This is the robot's face: a dark, glossy visor like a helmet's, which hides the electronics and lets two lit red hearts show through.

Heights are from the floor, the rest from the neck's axis. The head is about 280 mm wide and 295 deep at eye level, and tapers above. Its opening for the lights is 160 mm wide and ends at 1,490. A black mask lies behind the visor, its outside 1.6 mm above the head's surface. Two M4 screws, square to the head, hold at the temples: about 132 mm to each side, 28 ahead, at 1,476. The ear lamps are 44 mm across, centred 20 behind the axis at 1,460; don't touch them.

Keep between 1,380 and 1,530. Technicians take the visor off to reach the lights, so it should come away forwards. It gets wiped daily. 300 a year.

Dark from outside yet clear to a red light means a smoked transparent sheet. Acrylic has the gloss and forms well. I take 2 mm, formed over the head's curve, then routed and drilled in a jig.

The inside runs 1.7 mm above the head, which leaves 0.1 over the mask for glue, so the two come off as one.

In front it reaches from 1,395 to 1,515, 120 mm high, and so covers the opening's top edge at 1,490 by 25 mm. Towards the temples brow and cheek draw together into a round lobe of 13 mm radius about each screw. That puts the hold in a small tab ahead of the ear lamp and gives the helmet look. The inner corners are rounded by 4 mm, as acrylic cracks from sharp ones.

Each screw has a 4.5 mm hole, which leaves 10.7 mm of sheet round it. With both screws out, the visor slips off forwards.

The part in CadQuery (millimetres):

```python
"""Visor."""

import math
import cadquery as cq

SIDES = (-1, 1)  # right, left
CLEAR = {3: 3.4, 4: 4.5, 5: 5.5, 6: 6.6, 8: 9}  # ISO 273 clearance holes
HEAD_SEAM = 1428
HEAD_ROWS = [(1264, 7, -93, -79, 0), (1271, 35, -118, -33, 0.02), (1288, 69, -131, 28, 0.04), (1322, 104, -139, 89, 0.05), (1372, 132, -144, 136, 0.05),
             (HEAD_SEAM, 141, -146, 153, 0.05), (1495, 130, -134, 142, 0.05), (1544, 96, -100, 105, 0.04), (1572, 49, -52, 53, 0.02), (1580, 7, -7, 7, 0)]
VISOR_BROW, VISOR_PIVOT, VISOR_CHEEK, VISOR_CHIN = (-95, 1515), (74, 1476), (27, 1404), (-106, 1395)
VISOR_AT = 1.7
VISOR_LOBE = 13
VISOR_WALL = 2


class Skin:
    """A smooth surface through rows of sizes. place(row, angle) gives a point of the section that a row describes."""

    def __init__(self, rows, place, cuts=3):
        self.rows, self.place = rows, place
        self.turns = [math.pi / 2 + k * math.pi / 18 for k in range(36)]
        gaps = [math.dist(a[:4], b[:4]) for a, b in zip(rows, rows[1:])]
        self.run = [sum(gaps[:k]) for k in range(len(rows))]
        self.stations = [t + h * k / cuts for t, h in zip(self.run, gaps) for k in range(cuts)] + self.run[-1:]
        self.slopes = list(zip(*(self.fair(column, gaps) for column in zip(*rows))))

    @staticmethod
    def fair(values, gaps):
        """Slopes of a spline through the values, level where they turn back."""
        rates, slopes = [(b - a) / h for a, b, h in zip(values, values[1:], gaps)], [0] * len(values)
        for _ in range(30):
            inner = [(k * (3 * p - a) + h * (3 * q - b)) / (2 * (h + k)) * (p * q > 0)
                     for p, q, h, k, a, b in zip(rates, rates[1:], gaps, gaps[1:], slopes, slopes[2:])]
            slopes = [(3 * rates[0] - slopes[1]) / 2, *inner, (3 * rates[-1] - slopes[-2]) / 2]
        return slopes

    def row(self, along):
        k = min(max(sum(t <= along for t in self.run) - 1, 0), len(self.rows) - 2)
        h = self.run[k + 1] - self.run[k]
        t = (along - self.run[k]) / h
        return [(1 + 2 * t) * (1 - t) ** 2 * a + t * t * (3 - 2 * t) * b + h * t * (1 - t) * ((1 - t) * p - t * q)
                for a, b, p, q in zip(self.rows[k], self.rows[k + 1], self.slopes[k], self.slopes[k + 1])]

    def section(self, along, depth):
        before, here, after = (self.row(along + d) for d in (-0.1, 0, 0.1))
        normals = [(self.place(here, a + 0.01) - self.place(here, a - 0.01)).cross(self.place(after, a) - self.place(before, a)).normalized() for a in self.turns]
        if along in (0, self.run[-1]):  # the two ends stay flat
            p, q, r = (self.place(here, a) for a in (0, 2, 4))
            axis = (q - p).cross(r - p).normalized()
            rise = sum(n.dot(axis) for n in normals) / len(normals)
            normals = [n + axis * (rise - n.dot(axis)) for n in normals]
        points = [self.place(here, a) - n * depth for a, n in zip(self.turns, normals)]
        edge = cq.Edge.makeSpline(points, periodic=True, parameters=list(range(len(points) + 1)))
        return cq.Wire.assembleEdges([edge])

    def solid(self, depth=0):
        """What lies deeper than that under the surface."""
        return cq.Solid.makeLoft([self.section(along, depth) for along in self.stations])


def level(row, angle, middle):
    """A point of a level section that is widest at y = middle."""
    z, half, front, back, full = row
    c, s = math.cos(angle), math.sin(angle)
    depth = ((middle - front) * (1 - s) + (back - middle) * (1 + s)) / 2
    return cq.Vector(half * c * (1 + full * s * s), middle + depth * s * (1 + full * c * c), z)


HEAD = Skin(HEAD_ROWS, lambda row, angle: level(row, angle, (row[2] + row[3]) / 2))


def seat(solid, start, way):
    """The tangent plane where a line from start along way first meets the solid."""
    start, way = cq.Vector(start), cq.Vector(way)
    inside = cq.Edge.makeLine(start, start + way * 300).intersect(solid)
    point = min((v.Center() for v in inside.Vertices()), key=lambda p: (p - start).Length)
    normal = solid.facesIntersectedByLine(start, way, direction="AlongAxis")[0].normalAt(point)
    return cq.Plane(point, cq.Vector(0, 0, 1).cross(normal), normal)


def layer(skin, depth, thickness, prism):
    """The part of a prism that lies in a sheet under the skin's surface; a negative depth is above it."""
    return cq.Workplane(obj=skin.solid(depth)).intersect(prism).cut(cq.Workplane(obj=skin.solid(depth + thickness)))


VISOR_VIEW = cq.Plane((0, 0, 0), (1, 1, 0), (1, -1, 0))
PIVOT_START = VISOR_VIEW.toWorldCoords((*VISOR_PIVOT, 300))
VISOR_SEATS = [seat(HEAD.solid(), (side * PIVOT_START.x, PIVOT_START.y, PIVOT_START.z), (-side, 1, 0)) for side in SIDES]


def bore(body, seats, diameter, reach=12):
    """Holes square to a shell."""
    for plane in seats:
        body = body.cut(cq.Workplane(plane).circle(diameter / 2).extrude(reach, both=True))
    return body


def visor_prism(length):
    """The visor's outline in side view, extruded outwards."""
    across, z = VISOR_PIVOT
    temple, middle = (across, z + VISOR_LOBE - 1), -140
    # the brow arc leaves VISOR_BROW level
    span, drop = temple[0] - VISOR_BROW[0], VISOR_BROW[1] - temple[1]
    turn = math.atan2(drop, span)
    radius = span / math.sin(2 * turn)
    brow_middle = (VISOR_BROW[0] + radius * math.sin(turn), VISOR_BROW[1] - radius * (1 - math.cos(turn)))
    prism = (
        cq.Workplane(VISOR_VIEW)
        .moveTo(middle, VISOR_CHIN[1])
        .lineTo(*VISOR_CHIN)
        .tangentArcPoint(VISOR_CHEEK, relative=False)
        .lineTo(across - 8, z - 2)
        .lineTo(*temple)
        .threePointArc(brow_middle, VISOR_BROW)
        .lineTo(middle, VISOR_BROW[1])
        .close()
        .extrude(length)
        .union(cq.Workplane(VISOR_VIEW).moveTo(*VISOR_PIVOT).circle(VISOR_LOBE).extrude(length))
    )
    for corner in (VISOR_CHEEK, (across - VISOR_LOBE, z - 8), (across - 4, z + VISOR_LOBE)):
        near = VISOR_VIEW.toWorldCoords((*corner, length / 2)).toTuple()
        prism = prism.edges(cq.selectors.NearestToPointSelector(near)).fillet(4)
    return prism


depth = -VISOR_AT - VISOR_WALL
thickness = VISOR_WALL

half = visor_prism(250).intersect(cq.Workplane("XY").box(400, 800, 2000, centered=(False, True, False)))
sheet = layer(HEAD, depth, thickness, half.union(half.mirror("YZ")))

result = bore(sheet, VISOR_SEATS, CLEAR[4])
```
